Two stages of a small wheel drive are to share one double gear, which turns on a fixed 2 mm steel pin between stops 7.3 mm apart. Heights count from its lower end. In both places a 12-tooth pinion (module 0.5, 20 degrees, shift +0.3) drives it at a centre distance of 13 mm, and reaches from the lower end to at least 2.6. In one place it drives a 40-tooth gear at 13 mm, lying from 2.8 to 4.8; in the other a 38-tooth gear at 12.5 mm, from 2.8 to 7.0. Both have a shift of −0.3. A shaft 3.5 mm thick passes 12.5 mm from the pin. When a child forces the wheel, the last mesh carries 30 N. The case is greased and closed. Each robot has two drives with two of these gears, so 80,000 are needed a year.

The centre distances settle the teeth: 40 on the driven wheel and 12 on the pinion. The wheel's shift is −0.3 and the pinion's +0.3, which keeps the 12 teeth from being undercut. The wheel's tips pass the neighbouring shaft by 0.4 mm.

The wheel is 2.2 mm wide and the pinion 4.8, long enough to cover the 38-tooth gear's whole face. There the 30 N is spread over 4.2 mm. The other stage does not need that length, but one gear for both saves a mould.

Acetal runs on a greased steel pin without a bush. The bore is 2.1 mm, and 1.5 mm of material stays under the pinion's teeth. The total length of 7.0 leaves 0.3 mm of end play. Both sets of teeth are cut in the same half of the mould, so they stay concentric.

CAD program (CadQuery, mm):

```python
"""Cluster gear."""

import math
import cadquery as cq

MODULE = 0.5
PINION = 12
CLUSTER = 40
SHIFT = 0.3
THINNING = 0.04
WHEEL_FACE = 2.2
PINION_FACE = 4.8
GEAR_BORE = 2.1
LEAD = 0.3


def polar(radius, degrees):
    return radius * math.cos(math.radians(degrees)), radius * math.sin(math.radians(degrees))


def gear_outline(teeth, shift, height=0):
    """Involute teeth at 20 degrees; the first points along +x."""
    pressure, pitch = math.radians(20), MODULE * teeth / 2
    base, root, tip = pitch * math.cos(pressure), pitch - MODULE * (1.25 - shift), pitch + MODULE * (1 + shift)

    def involute(r):
        angle = math.acos(base / max(r, base))
        return math.tan(angle) - angle

    def half(r):
        thickness = MODULE * (math.pi / 2 + 2 * shift * math.tan(pressure)) - THINNING
        return math.degrees(thickness / (2 * pitch) + involute(pitch) - involute(r))

    def at(r, side, place):
        return polar(r, place * 360 / teeth + side * half(r))

    radii = [base + (tip - base) * share for share in (0, 0.15, 0.5, 1)]
    outline = cq.Workplane("XY", origin=(0, 0, height)).moveTo(*at(root, -1, 0))
    for k in range(teeth):
        outline = (
            outline.lineTo(*at(base, -1, k))
            .spline([at(r, -1, k) for r in radii[1:]], includeCurrent=True)
            .threePointArc(at(tip, 0, k), at(tip, 1, k))
            .spline([at(r, 1, k) for r in radii[-2::-1]], includeCurrent=True)
            .lineTo(*at(root, 1, k))
            .threePointArc(at(root, 0, k + 0.5), at(root, -1, k + 1))
        )
    return outline.close()


wheel = gear_outline(CLUSTER, -SHIFT).extrude(WHEEL_FACE)
pinion = gear_outline(PINION, SHIFT, WHEEL_FACE).extrude(PINION_FACE)

# The bore, with a lead-in at the wheel's end
result = (
    wheel.union(pinion)
    .faces("<Z")
    .workplane(origin=(0, 0, 0))
    .cskHole(GEAR_BORE, GEAR_BORE + 2 * LEAD, 90)
)
```
